- Joins a hinge on the chest to the arm's swing pivot outside the right shoulder, round the front of the body.
- Datum: the chest hinge; x outboard, y back, z up, square to a chest whose top leans 13° back.
- Chest end: bolts to a stub whose front face is at y = 1.25, with two M4 screws 34 and 46 from the hinge on a line rising 12° outboard.
- Arm end: pivot along x at y = 178, z = −55, in two bushes for 10 mm seats. The link's outer face is at x = 162.
- A 4 mm stop dowel at radius 20 hangs below the pivot at rest, and moves 60° back and 160° forward.
- Outboard run two gears, tip radii 27 and 23; the second is 48 from the pivot, towards the back and 25° above the true horizontal. No tooth may touch the sleeve.
- The second gear's sensor bracket needs a level seat, 26 plumb above that gear's axis. Its two M3 screws stand 11 apart, evenly before and behind that axis, and 3 in from the link's outer face.
- The raised arm passes underneath.
- Load: the arm linkage, 6 N. Two a year.

The link has to turn a corner round the shoulder, and a milled one would waste a large block. I cut a strip from 6 mm ABS and form two bends, of 35 and 45 mm inside radius, about 59° and 31°.

- **Path:** the strip is 22 mm wide. It stays high over the arm and drops to the pivot only once it is outboard, which leaves room for a forward raise.
- **End:** it widens into a smooth shield between sleeve and gears, 1 mm beyond the tips of their teeth. The stop slot is cut in it, 4.8 mm wide, with 5.6 mm of rim outside.
- **Bracket seat:** the shield's top edge, with two M3 threads. They leave only 1.5 mm of wall each side, enough for a light sensor.
- **Accuracy:** the pivot's seat is reamed after forming.

The strip gives: 6 N at 211 mm bends it 6 × 211³/(3 × 2,300 × 5,324) = 1.5 mm. Twist adds more, since at the chest end the load hangs 180 mm to one side of the strip's line: summed along the strip, with G = 850 MPa and a torsion constant of 1,310 mm⁴, it comes to about 5 mm. The pivot sinks about 6.5 mm in all. No sensor reads that sag, so the rig is to be zeroed as worn, which takes out the steady part; I accept the rest for low mass.

The part in CadQuery (millimetres):

```python
"""Right shoulder link. The left one is drawn with z up and then mirrored, so the finished solid has x outboard and y back, but z down."""

import math
import cadquery as cq

LINK_T = 6
LINK_W = 22
LEAD_IN = 0.3
CLEAR = {3: 3.4, 4: 4.5}
CORE = {3: 2.5, 4: 3.3}
BUSH_D = 10
FLANGE_T = 1
END_PLAY = 0.25
GAP = FLANGE_T + END_PLAY  # between the two links
DOWEL_D = 4
FAR_STOP_R = 20
STOP_ROOM = 0.8
MODULE = 1
TEETH = {"Swing wheel": 52, "Middle wheel": 44}
SWING = {"low": -60, "high": 160, "dowel": -90, "sensor": 155, "gears": ("Swing wheel", "Middle wheel"), "stop": FAR_STOP_R, "stop_d": DOWEL_D}
CHEST_LEAN = 13
STUB_SLOPE, STUB_SCREWS = 12, (34, 46)
LINK_START, LINK_BEND, LINK_BEND_R, LINK_KNEE, LINK_KNEE_R, CURVED_W = 19, 55, 35, 148, 45, 22
LINK_ARCS = [(80, -59, 80), (120, -331, 350), (208, -30, 36)]  # of its middle line on the blank; the knee is kept high, so that the arm swings 95 forward under it
SWING_AT = (162, 178, -55)  # from the chest hinge, square to the chest
SHIELD_LAP, SWING_SEAT, SWING_SCREWS = 1, 26, (-5.5, 5.5)  # the link's end beyond the gears' teeth; its edge above the sensor, where the bracket sits


def polar(radius, angle, x=0, y=0):
    return x + radius * math.cos(math.radians(angle)), y + radius * math.sin(math.radians(angle))


def centre_distance(axis):
    return MODULE * sum(TEETH[gear] for gear in axis["gears"]) / 2


def tip_radius(gear_name):
    return MODULE * (TEETH[gear_name] / 2 + 1)


def tangent(a, b):
    """The straight from one circle (x, y, r) to the next, and its heading. A circle of positive radius lies on its left."""
    dx, dy = b[0] - a[0], b[1] - a[1]
    heading = math.atan2(dy, dx) - math.asin(max(-1, min(1, round((b[2] - a[2]) / math.hypot(dx, dy), 9))))
    right = cq.Vector(math.sin(heading), -math.cos(heading), 0)
    return cq.Vector(a[0], a[1], 0) + right * a[2], cq.Vector(b[0], b[1], 0) + right * b[2], math.degrees(heading)


def turn_between(before, after, radius):
    return (after - before) % 360 if radius > 0 else -((before - after) % 360)


def outline(*circles):
    """The face inside a line drawn counterclockwise round circles (x, y, r); r is negative in a hollow corner."""
    runs = [tangent(a, b) for a, b in zip(circles, circles[1:] + circles[:1])]
    edges = []
    for (x, y, r), before, after in zip(circles, runs[-1:] + runs, runs):
        if (before[1] - after[0]).Length > 1e-4:
            middle = polar(r, before[2] + turn_between(before[2], after[2], r) / 2 - 90, x, y)
            edges.append(cq.Edge.makeThreePointArc(before[1], cq.Vector(*middle, 0), after[0]))
        if (after[1] - after[0]).Length > 1e-4:
            edges.append(cq.Edge.makeLine(after[0], after[1]))
    return cq.Face.makeFromWires(cq.Wire.assembleEdges(edges))


def course(thick, *circles):
    """The section of a formed sheet: its inner face runs round circles (x, y, r), and the sheet lies to the right of it.

    The blank is drawn flat, with x along the course and y along the bends.
    Each leg is (start, length, point, heading, radius, turn)."""
    legs, along = [], 0
    runs = [tangent(a, b) for a, b in zip(circles, circles[1:])]
    for n, (start, end, heading) in enumerate(runs):
        length = (end - start).Length
        legs.append((along, length, start, heading, 0, 0))
        along += length
        if n + 1 < len(runs):
            radius = circles[n + 1][2]
            turn = turn_between(heading, runs[n + 1][2], radius)
            length = math.radians(turn) * (radius + thick / 2)
            legs.append((along, length, end, heading, radius, turn))
            along += length
    return legs


def strip_of(face, start, end):
    corners = [(start, -200, 0), (end, -200, 0), (end, 200, 0), (start, 200, 0)]
    panel = cq.Face.makeFromWires(cq.Wire.makePolygon([cq.Vector(*p) for p in corners], close=True))
    return [f for f in face.intersect(panel).Faces() if f.Area() > 1e-3]


def flat(face, leg, thick):
    """One face of the blank, laid on a straight leg."""
    start, _, point, heading, _, _ = leg
    ahead, right = cq.Vector(*polar(1, heading), 0), cq.Vector(*polar(1, heading - 90), 0)
    under = cq.Plane(origin=point, xDir=ahead, normal=right)
    laid = face.moved(under.location * cq.Location((-start, 0, 0)))
    return [cq.Solid.extrudeLinear(laid, right * thick)]


def roll(face, leg, thick):
    """One face of the blank, laid round a bend, with its edges square to the sheet."""
    start, length, point, heading, radius, turn = leg
    centre = polar(radius, heading + 90, point.x, point.y)
    middle = heading - 90 + turn / 2
    inner, outer = radius, radius + thick

    def thrown(p, distance):
        off = turn * ((p.x - start) / length - 0.5)
        return cq.Vector(*polar(distance / math.cos(math.radians(off)), middle + off, *centre), p.y)

    def laid(edge, distance):
        a, b = edge.startPoint(), edge.endPoint()
        if abs(a.x - b.x) < 1e-5:
            return cq.Edge.makeLine(thrown(a, distance), thrown(b, distance))
        return cq.Edge.makeSpline([thrown(edge.positionAt(n / 8), distance) for n in range(9)], parameters=list(range(9)))

    edges = list(face.outerWire())
    wires = [cq.Wire.assembleEdges([laid(e, d) for e in edges]) for d in (0.5 * inner, outer + 1)]
    wedge = cq.Solid.makeLoft(wires, True)
    base = cq.Plane(origin=(*centre, -100), xDir=(*polar(-1, middle), 0), normal=(0, 0, 1))
    ring = cq.Workplane(base).circle(outer).circle(inner).extrude(200)
    return ring.intersect(wedge).solids().vals()


def form(blank, legs, thick):
    """The blank after forming."""
    zones = []
    for leg in legs:
        start, length, _, _, radius, _ = leg
        for face in strip_of(blank, start, start + length):
            zones += roll(face, leg, thick) if radius else flat(face, leg, thick)
    return cq.Workplane(obj=zones[0].fuse(*zones[1:], tol=1e-4).clean())


def stop_slot(plane, depth, room=STOP_ROOM):
    """The arc in which the dowel runs; its ends meet the dowel at the ends of the range."""
    r = SWING["stop"]
    half, play = (SWING["stop_d"] + room) / 2, math.degrees(room / 2 / r)
    dowel = 180 - SWING["dowel"] + CHEST_LEAN
    low, high = dowel - SWING["high"] + play, dowel - SWING["low"] - play
    middle = (low + high) / 2
    return (
        cq.Workplane(plane)
        .moveTo(*polar(r + half, low))
        .threePointArc(polar(r + half, middle), polar(r + half, high))
        .threePointArc(polar(half, high + 90, *polar(r, high)), polar(r - half, high))
        .threePointArc(polar(r - half, middle), polar(r - half, low))
        .threePointArc(polar(half, low - 90, *polar(r, low)), polar(r + half, low))
        .close()
        .extrude(depth)
    )


def swing_sensor_at():
    """Behind and above the swing's pin."""
    return polar(centre_distance(SWING), 180 - SWING["sensor"])


def link_course():
    x = SWING_AT[0] - LINK_T
    return course(LINK_T, (LINK_START, GAP, 0), (LINK_BEND, GAP + LINK_BEND_R, LINK_BEND_R), (x - LINK_KNEE_R, LINK_KNEE, LINK_KNEE_R), (x, SWING_AT[1] + 70, 0))


def link_blank(legs):
    """It stays high while it is over the arm, and drops to the pin outboard of it. Its end is a smooth shield between the sleeve and both gears."""
    start, _, point, _, _, _ = legs[-1]
    along, drop, half = start + SWING_AT[1] - point.y, SWING_AT[2], CURVED_W / 2
    x, y = 3, (LINK_START + 3) * math.tan(math.radians(STUB_SLOPE))
    (back, up), (wheel, pinion) = swing_sensor_at(), (tip_radius(name) + SHIELD_LAP for name in SWING["gears"])
    shield = [(0, 0, wheel), (back, up, pinion), (back + LINK_W / 2, up + SWING_SEAT - 6, 6), (18, up + SWING_SEAT + 10, -10)]
    lean = cq.Location((along, drop, 0), (0, 0, 1), CHEST_LEAN)
    shield = [(*(lean * cq.Location((a, b, 0))).toTuple()[0][:2], r) for a, b, r in shield]
    below, above = ([(a, b, half + side * r) for a, b, r in LINK_ARCS] for side in (-1, 1))
    return outline((x, y + 3 - half, 3), *below, *shield, *above[::-1], (x, y + half - 3, 3))


def make_left_shoulder_link():
    legs, (back, up) = link_course(), swing_sensor_at()
    front = cq.Workplane("XZ", origin=(0, GAP - LINK_T, 0))
    outboard = cq.Workplane("YZ", origin=SWING_AT)
    inboard = cq.Plane(origin=(SWING_AT[0] - LINK_T, *SWING_AT[1:]), xDir=(0, 1, 0), normal=(1, 0, 0))
    upright = cq.Location(SWING_AT, (1, 0, 0), CHEST_LEAN)
    seat = cq.Workplane(cq.Plane(upright * cq.Location((-LINK_T / 2, back, up + SWING_SEAT))))
    screws = [(0, y) for y in SWING_SCREWS]

    link = form(link_blank(legs), legs, LINK_T).cut(stop_slot(inboard, LINK_T))
    link = link.copyWorkplane(front).pushPoints([polar(x, STUB_SLOPE) for x in STUB_SCREWS]).hole(CLEAR[4], LINK_T)
    # A reamed seat with a lead-in at each mouth.
    link = link.copyWorkplane(outboard).pushPoints([(0, 0)]).hole(BUSH_D, LINK_T)
    link = link.edges("%CIRCLE").filter(lambda e: abs(e.radius() - BUSH_D / 2) < 1e-3).chamfer(LEAD_IN)
    link = link.copyWorkplane(seat).pushPoints(screws).hole(3, 8)
    return link.copyWorkplane(seat).pushPoints(screws).hole(CORE[3], 8 + 2)


result = make_left_shoulder_link().mirror("XY")
```
